On top of a cleaning robot, one bracket carries a push handle, a tank lid and the back of a housing. From the mid-plane of the flat top, under the handle's axis: the handle turns on a 10 mm rod 38 mm up, its washers bearing 138 mm out on each side; the 269 mm wide lid fits between the sides on a 5 mm rod, 41 mm ahead and 11 mm up. Each side holds a stop pin with an 8 mm spigot, 34 mm behind and 48.5 mm up; one side takes an 8 mm locking plunger, 6 mm behind and 92.5 mm up, with two screws 28 mm apart. The housing's back screws on 69 mm behind, 85 mm out and 30 mm up, and cables pass a 24 mm hole 5 mm behind. Under the flat top lie four M5 threads for the bracket: two 122 mm out and 13 mm ahead, two 110 mm out and 17 mm behind. People push and pull with 150 N, 239 mm from the rod; 1,000 a year, splashed.

All the axes must stay aligned, so one sheet carries them: a base, two cheeks and a rear tab. It is laser cut from 3 mm steel and bent, and pivots and threads are drilled in a jig afterwards. The cheeks fill the space between lid and washers, from 135 to 138 mm out.

The stops decide the steel. A 150 N pull is 36 N m at the rod. The stops act only 26 mm from it, so each takes 0.7 kN, about 13 mm outside the cheek's middle: 9,100 N mm. If 40 mm of cheek carries that, it sees 152 MPa. S355 leaves a factor of two, and the stops can be welded in.

One cheek rises into an ear for the plunger, which takes 0.7 kN from a push. Both reach forward above the base to the lid's rod. The tab is 200 mm wide with two M3 threads. Four M5 screws hold the base, and a 28 mm hole clears the cables. Powder coating follows the welding, with the threads and both rods' bores plugged: 0.08 mm of coat on each wall would take 0.16 mm, and the rods have only 0.1 mm of play.

The part in build123d (millimetres):

```python
"""Hinge bracket. Cheeks for the handle and the lid, an ear for the handle's lock, and a tab for the housing.

The front is toward -y. The origin lies in the mid-plane on the floor, 720 mm below the flat top and 105 mm ahead of the handle's axis.
"""

from math import cos, radians, sin, tan
from build123d import *

SIDES = (-1, 1)
UP, DOWN, FRONT, REAR, LEFT, RIGHT = (0, 0, 1), (0, 0, -1), (0, -1, 0), (0, 1, 0), (-1, 0, 0), (1, 0, 0)
BASE = (Align.CENTER, Align.CENTER, Align.MIN)


def pairs(*points):
    """Each point at -x and at +x."""
    return [(side * x, *rest) for x, *rest in points for side in SIDES]


SHEET, BEND_R = 3, 3  # bent brackets
CLEAR = {3: 3.4, 4: 4.5, 5: 5.5, 6: 6.6, 8: 9, 10: 11}  # ISO 273, medium
HOOD_TOP = 720
HANDLE_Y = 105
HANDLE_Z = 758
HANDLE_R = 18
HANDLE_SWING = 120
PIVOT_D = 10
HOUSING_Y = 80
WING_Y = 148
HOUSING_BACK = 174
TAB_SCREWS = pairs((85, 750))
REAR_HOLE_Y, REAR_HOLE_D, TAB_X = 110, 24, 100
LID_PIVOT_Y = 64
LID_PIVOT_Z = 731
LID_ROD_D = 5
CHEEK_X = 135
HINGE_SCREWS = pairs((122, 92), (110, 122))
STOP_REACH = 26
STOP_D = 12
STOP_SPIGOT = 8
HANDLE_STOP = (HANDLE_Y - STOP_REACH * cos(radians(HANDLE_SWING)) + (HANDLE_R + STOP_D / 2) * sin(radians(HANDLE_SWING)),
               HANDLE_Z + STOP_REACH * sin(radians(HANDLE_SWING)) + (HANDLE_R + STOP_D / 2) * cos(radians(HANDLE_SWING)))
LOCK_REACH = 50
LOCK_D = 8
LOCK_PLAY = 0.3
LOCK_SCREWS = pairs((14, 0))
LOCK_PIN = Vector(CHEEK_X, HANDLE_Y, HANDLE_Z) + Vector(0, -LOCK_REACH, -HANDLE_R - LOCK_PLAY - LOCK_D / 2).rotate(Axis.X, -HANDLE_SWING)
HANDLE_LOCK = Plane(LOCK_PIN, REAR, LEFT)


def outline(corners, z=0, plane=Plane.XY):
    """A sketch of straight sides and round corners, z above the plane."""
    ends = []
    for a, (x, y, r), b in zip(corners[-1:] + corners[:-1], corners, corners[1:] + corners[:1]):
        at, p, q = Vector(x, y, z), Vector(x - a[0], y - a[1]).normalized(), Vector(b[0] - x, b[1] - y).normalized()
        half = radians(p.get_angle(q)) / 2
        points = (at - p * r * tan(half), at + (q - p).normalized() * r * (1 / cos(half) - 1), at + q * r * tan(half)) if r else (at,)
        ends.append([plane.from_local_coords(point) for point in points])
    edges = []
    for here, there in zip(ends, ends[1:] + ends[:1]):
        if len(here) > 1:
            edges.append(Edge.make_three_point_arc(*here))
        if (there[0] - here[-1]).length > 1e-5:
            edges.append(Edge.make_line(here[-1], there[0]))
    return Face(Wire(edges))


def stand(at, way=UP):
    """A place whose z points along way."""
    return Plane(at, z_dir=way).location if abs(Vector(way).X) > 1e-6 else Plane(at, RIGHT, way).location


def at_z(points, z, way=UP, plane=Plane.XY):
    """Places at the points of a plane, z above it."""
    return [plane.location * stand((x, y, z), way) for x, y in points]


def pegs(places, d, length, mode=Mode.ADD):
    with Locations(*places):
        Cylinder(d / 2, length, align=BASE, mode=mode)


def holes(places, d, depth):
    pegs(places, d, depth, Mode.SUBTRACT)


def folded(line, plane, start, end, t=SHEET):
    """Sheet bent along a line of points (u, v), with the metal on its left, from start to end along the plane's normal."""
    near, far = [], []
    for k, (u, v) in enumerate(line):
        ways = [(Vector(*b) - Vector(*a)).normalized() for a, b in zip(line, line[1:])][max(k - 1, 0):k + 1]
        p, q = ways[0], ways[-1]
        shift = Vector(-p.Y - q.Y, p.X + q.X) * (t / (1 + p.dot(q)))
        radii = (0, 0) if len(ways) == 1 else (BEND_R + t, BEND_R) if p.cross(q).Z > 0 else (BEND_R, BEND_R + t)
        near.append((u, v, radii[0]))
        far.append((u + shift.X, v + shift.Y, radii[1]))
    extrude(outline(near + far[::-1], start, plane), end - start, dir=plane.z_dir)


BACKWARD = Plane((0, 0, 0), RIGHT, FRONT)  # u is x, v is z, and w is -y


def across(*points, start=-150):
    """Places for holes along x through the points."""
    return [stand((start, p.Y, p.Z), RIGHT) for p in map(Vector, points)]


outer, top, foot = CHEEK_X + SHEET, HANDLE_Z + 24, HOOD_TOP + SHEET + BEND_R
cheek = [(HOUSING_Y, HOOD_TOP - 1, 0), (WING_Y - 1, HOOD_TOP - 1, 0), (WING_Y - 1, top, 10), (HANDLE_Y - 14, top, 14), (LID_PIVOT_Y - 8, LID_PIVOT_Z + 5, 6),
         (LID_PIVOT_Y - 8, foot + 0.2, 3), (HOUSING_Y - 7, foot + 0.2, 0), (HOUSING_Y - 7, foot + 4, 3), (HOUSING_Y, foot + 4, 3)]
ear_top = LOCK_PIN.Z + 12
eared = [*cheek[:3], (LOCK_PIN.Y + 20, ear_top, 8), (LOCK_PIN.Y - 20, ear_top, 8), *cheek[4:]]
with BuildPart() as sides:
    extrude(outline(cheek, plane=Plane.YZ), outer + 1, dir=LEFT)
    extrude(outline(eared, plane=Plane.YZ), outer + 1, dir=RIGHT)
with BuildPart() as bracket:
    folded([(-outer, top), (-outer, HOOD_TOP), (outer, HOOD_TOP), (outer, ear_top)], BACKWARD, -WING_Y, -40)
    add(sides.part, mode=Mode.INTERSECT)
    holes(at_z([(0, 0)], 0, DOWN, HANDLE_LOCK), LOCK_D + 0.5, SHEET)
    holes(at_z(LOCK_SCREWS, 0, DOWN, HANDLE_LOCK), 4, SHEET)
    folded([(WING_Y - 2, HOOD_TOP), (HOUSING_BACK, HOOD_TOP), (HOUSING_BACK, HANDLE_Z + 2)], Plane.YZ, -TAB_X, TAB_X)
    holes(at_z(HINGE_SCREWS, HOOD_TOP), CLEAR[5], SHEET)
    holes(at_z([(0, REAR_HOLE_Y)], HOOD_TOP), REAR_HOLE_D + 4, SHEET)
    holes(across((0, HANDLE_Y, HANDLE_Z)), PIVOT_D + 0.1, 300)
    holes(across((0, LID_PIVOT_Y, LID_PIVOT_Z)), LID_ROD_D + 0.1, 300)
    holes(across((0, *HANDLE_STOP)), STOP_SPIGOT, 300)
    holes(at_z(TAB_SCREWS, -HOUSING_BACK, UP, BACKWARD), 3, SHEET)

result = bracket.part
```
